Under an incubator's ceiling, this part forms the channel that leads blower air sideways, then down behind two side ducts. It comes out without tools through the 479 x 617 mm door opening and is autoclaved at 121 °C. Yearly: 3,000.

Heights are below the ceiling; x and y are from the chamber's middle line and the ducts' mid-depth, in mm.
- Chamber walls: x = ±270.5, with 25 mm coves at the ceiling.
- Side ducts: 1 mm sheets at x = ±239 to ±240, y = ±230, tops at 52. A middle part, 420 long, rises to 46. Air passes between them and the walls. Your part keeps them upright and down: a drawn shelf of 178 N hangs 34.5 in front of their front edges. They come out before your part does, their feet swung inward.
- Blower housing: underside at 49.3, with a 69.1 round spigot at (140, 0). A 145 round filter is pushed onto it from below, its top face at 51.
- Two M4 studs at (0, ±150), reaching to 60.

One folded tray can close the air channel and lock the side ducts. I laser-cut and bend it from 1 mm stainless 304, electropolished for wet air and the autoclave.

The tray is 539 mm wide and 460 mm deep. Its front and rear walls rise 51 mm to the ceiling, with 25 mm corners to follow the coves. The floor passes 0.7 mm under the blower housing. Tipped by 40 degrees, it needs 539 cos 40 + 62 sin 40 = 453 mm and passes the 479 mm opening.

Each side has a notch 421 mm long. Air goes down through it, and the side duct's 420 mm middle part rises into it. The four corners left over lie 1 mm above the ducts' shoulders and stop them from lifting. With a drawn shelf the two rear ones hold about 178 x 34.5 / 450 = 14 N. Lips 360 mm long, 0.2 mm inside the ducts, stop them from leaning inward.

The spigot's hole is 76.1 mm, and the filter covers it. Two 5 mm holes take the studs, with wing nuts.

CAD program (OpenSCAD, mm):

```openscad
// Top duct. Its four corners close the plenum and hold the side ducts down.
// z = 0 is the underside of its floor, 51 below the ceiling, and z points up.
// BLOWER, DUCT_STUDS and DUCT_Y give y from the case front; the part itself is centred on the ducts' mid-depth.

$fn = 192;
eps = 0.01;

MID = 572;  // height of the middle of chamber and glass door
CHAMBER_W = 541;
CHAMBER_H = 681;
COVE = 25;
CEILING = MID + CHAMBER_H / 2;
BLOWER = [140, 250];
SPIGOT_D = 69.1;
DUCT_T = 1;
DUCT_X = 239;
DUCT_Y = 250;
DUCT_L = 460;
DUCT_H = 630;
DUCT_TOP = MID - CHAMBER_H / 2 + DUCT_H;
DUCT_STUDS = [[0, 100], [0, 400]];
DUCT_PLAY = 1;
DUCT_KEY = 420;
DUCT_LIP = 11;
TAB_SPAN = 400;

x = DUCT_X - 0.2;
y = DUCT_L / 2;
rise = CEILING - DUCT_TOP;
wall = CHAMBER_W / 2 - DUCT_PLAY;

// Rectangle standing on y = 0, with its two lower corners rounded.
module trough(w, h, r) {
    hull() {
        for (side = [-1, 1])
            translate([side * (w / 2 - r), r]) circle(r);
        translate([-w / 2, h - 1]) square([w, 1]);
    }
}

// Sheet bent up at both sides, at an inner radius of t.
module fold(w, h, t, length) {
    linear_extrude(length, center = true)
        difference() {
            trough(w, h, 2 * t);
            translate([0, t]) trough(w - 2 * t, h, t);
        }
}

// Cuts a hole at each spot, to reach on both sides of the floor.
module pierce(spots, d, reach = 3) {
    for (spot = spots)
        translate([spot[0], spot[1], 0])
            cylinder(h = 2 * reach, d = d, center = true);
}

difference() {
    union() {
        difference() {
            // floor and long flanges, their upper corners rounded to the cove
            intersection() {
                rotate([90, 0, 90])
                    fold(2 * y, rise, DUCT_T, 2 * (wall + eps));
                translate([0, 0, rise])
                    rotate([-90, 0, 0])
                        linear_extrude(2 * (y + 1), center = true)
                            trough(2 * wall, rise + 1, COVE);
            }
            // notches for the side ducts
            for (side = [-1, 1])
                translate([side * wall, 0, 0])
                    cube([2 * (wall - x + 3 * DUCT_T), DUCT_KEY + DUCT_PLAY, 6], center = true);
        }
        // lips bent down at both ends
        translate([0, 0, DUCT_T])
            rotate([-90, 0, 0])
                fold(2 * x, DUCT_LIP + DUCT_T, DUCT_T, TAB_SPAN - 40);
    }
    translate([0, -DUCT_Y, 0]) {
        pierce([BLOWER], SPIGOT_D + 7);
        pierce(DUCT_STUDS, 5);
    }
}
```
